A drone's fin leans 5.5 degrees aft on a level square boom 40 mm wide. This foot fills the wedge between them and starts the fin's skins. Measure along the fin from the boom's top at the rudder's hinge line; forward is negative. All in mm.

- The fin's section runs from -166 to 53 and is about 28 thick.
- Skins 1.2 thick begin at height 8.2. Inside them, a rear spar's front face is at -12.
- A 16 mm tube passes at -55, and a 4 mm servo lead at -30. The lead's bush in the boom's top is 7.9 across and stands up to 0.7 proud.
- The rudder's 6 mm shaft runs on the hinge line in a bush: barrel 8 across and 3 long, flange 12 x 1.
- The rudder starts at height 9.2.
- The foot is bonded to boom, tube and skins, and shares an 80 N side load with the tube.
- Salt air. 60 a year, for port and starboard fins.

One small part has a wing section outside, a slanted base and four different openings. At 60 a year I print it in nylon powder, which needs no tool and no supports.

The outside continues the fin's surface down to the boom. The base is cut at 5.5 degrees, so the foot is about 24 mm high at its nose and 3 mm at its trailing edge. Its top ends at 8 mm, which leaves 1.2 mm under the rudder for the bush's 1 mm flange.

From there a spigot rises 10 mm inside the skins, with 0.1 mm for adhesive at its top, and gives them a ledge to be bonded to. It rises straight while the fin's leading edge slopes aft, so at the ledge the gap at the nose is 1.5 mm, and a thickened adhesive must fill it. It stops ahead of the rear spar.

The tube's bore is 16.1 mm and the lead's 10 mm. The bush's seat is printed at 7.6 mm and reamed to 8 mm, since a printed hole is too rough for a press fit, and one printed at the full 8 mm would leave the reamer no sure stock. A slot 16 mm wide ahead of the tube removes material that carries nothing. The section is symmetric, so one part fits both fins. Paint seals the surface.

The model, in FreeCAD:

```python
"""Fin root."""

import FreeCAD as App
import Part
from FreeCAD import Vector

SKIN = 1.2
BOND = 0.1
SURFACE_CHORD = 53
SKIN_END, SKIN_END_HALF, REAR_SPAR = -4, 7, -12
BOOM = 40
FIN_SWEEP = 5.5
FIN = [(8, -166, 14, 14), (460, -102, 12.5, 12.5)]
FIN_SPAR = (-55, 16, -44, 50)
TAIL_WAY = -36
UP = Vector(0, 0, 1)


def slot(a, b, w):
    a, b = Vector(*a), Vector(*b)
    along = (b - a).normalize() * (w / 2)
    side = UP.cross(along)
    return Part.Face(Part.Wire([
        Part.LineSegment(a - side, b - side).toShape(),
        Part.Arc(b - side, b + along, b + side).toShape(),
        Part.LineSegment(b + side, a + side).toShape(),
        Part.Arc(a + side, a - along, a - side).toShape()]))


def bezier(points):
    curve = Part.BezierCurve()
    curve.setPoles(points)
    return curve.toShape()


def inset(grid, depth, gains):
    """Rings of points, moved square to the surface that they span, outward for foil's rings if depth is positive; a curve's control points move further than the curve, by their gains."""
    out = []
    for i, ring in enumerate(grid):
        before, after, moved = grid[max(i - 1, 0)], grid[min(i + 1, len(grid) - 1)], []
        for j, p in enumerate(ring):
            across = (ring[(j + 1) % len(ring)] - p).normalize() + (p - ring[j - 1]).normalize()
            moved.append(p + (after[j] - before[j]).cross(across).normalize() * (depth * gains[j]))
        out.append(moved)
    return out


def foil(z, nose, above, below, blunt=3.5):
    """Control points of a wing section: over the top from the leading to the trailing edge, and back underneath."""
    chord, halves = SURFACE_CHORD - nose, []
    for side, high in ((1, above), (-1, below)):
        end = max(SKIN_END_HALF, high / 5)
        halves.append([Vector(x, side * y, z) for x, y in (
            (nose + 0.045 * high, 0.75 * high), (nose + 0.2 * chord, 1.4 * high), (SKIN_END - chord / 3, end + 0.9 * (high - end)),
            (SKIN_END, end), (SKIN_END + 25, 0.6 * end), (SURFACE_CHORD - 0.2, blunt))])
    return [Vector(nose, 0, z), *halves[0], Vector(SURFACE_CHORD, 0, z), *halves[1][::-1]]


FOIL_GAINS = (1, 1.8, 1, 1, 1, 0.8, 2.2, 1.1, 2.2, 0.8, 1, 1, 1, 1.8)


def foil_wire(ring):
    return Part.Wire([bezier((ring + ring[:1])[a:b + 1]) for a, b in ((0, 4), (4, 7), (7, 10), (10, 14))])


def ring_of(panel, z, depth=0):
    """The section of a straight-tapered panel at z, depth inside its outer face."""
    a, b = panel
    rings = [foil(*(u + (v - u) * (s - a[0]) / (b[0] - a[0]) for u, v in zip(a, b))) for s in (z - 1, z, z + 1)]
    return [Vector(SKIN_END if k in (4, 10) else p.x, 0 if k in (0, 7) else p.y, z) for k, p in enumerate(inset(rings, -depth, FOIL_GAINS)[1])]


def box_section(panel, z, depth=SKIN + BOND):
    """The room between a panel's skins at z, as a flat face."""
    ring = [Vector(p.x, p.y, 0) for p in ring_of(panel, z, depth)]
    return Part.Face(Part.Wire([bezier(ring[:5]), Part.LineSegment(ring[4], ring[10]).toShape(), bezier(ring[10:] + ring[:1])]))


def boom_face(height):
    """The level plane height above the boom's axis, in the fin's frame."""
    turn = App.Rotation(Vector(0, 1, 0), -FIN_SWEEP)
    return App.Placement(turn.multVec(UP * (height - BOOM / 2)), turn)


def make_fin_root():
    top = FIN[0][0]
    root = Part.makeLoft([foil_wire(ring_of(FIN, z)) for z in (-25, top)], True, True)
    under = Part.makeBox(300, 60, 40, Vector(-200, -30, -40))
    root = root.cut(under.transformed(boom_face(BOOM / 2).toMatrix()))

    plug = box_section(FIN, top + 10).translated(UP * top).extrude(UP * 10)
    plug = plug.cut(Part.makeBox(10 - REAR_SPAR, 40, 20, Vector(REAR_SPAR, -20, top - 5)))
    root = root.fuse(plug).removeSplitter()

    for x, d in ((FIN_SPAR[0], FIN_SPAR[1] + BOND), (TAIL_WAY + 6, 10), (0, 7.6)):  # the last is the bush's seat, reamed to 8 after printing
        root = root.cut(Part.makeCylinder(d / 2, 60, Vector(x, 0, -30)))
    return root.cut(slot((-135, 0), (-80, 0), 16).translated(UP * -30).extrude(UP * 60))


result = make_fin_root()
Part.show(result)
```
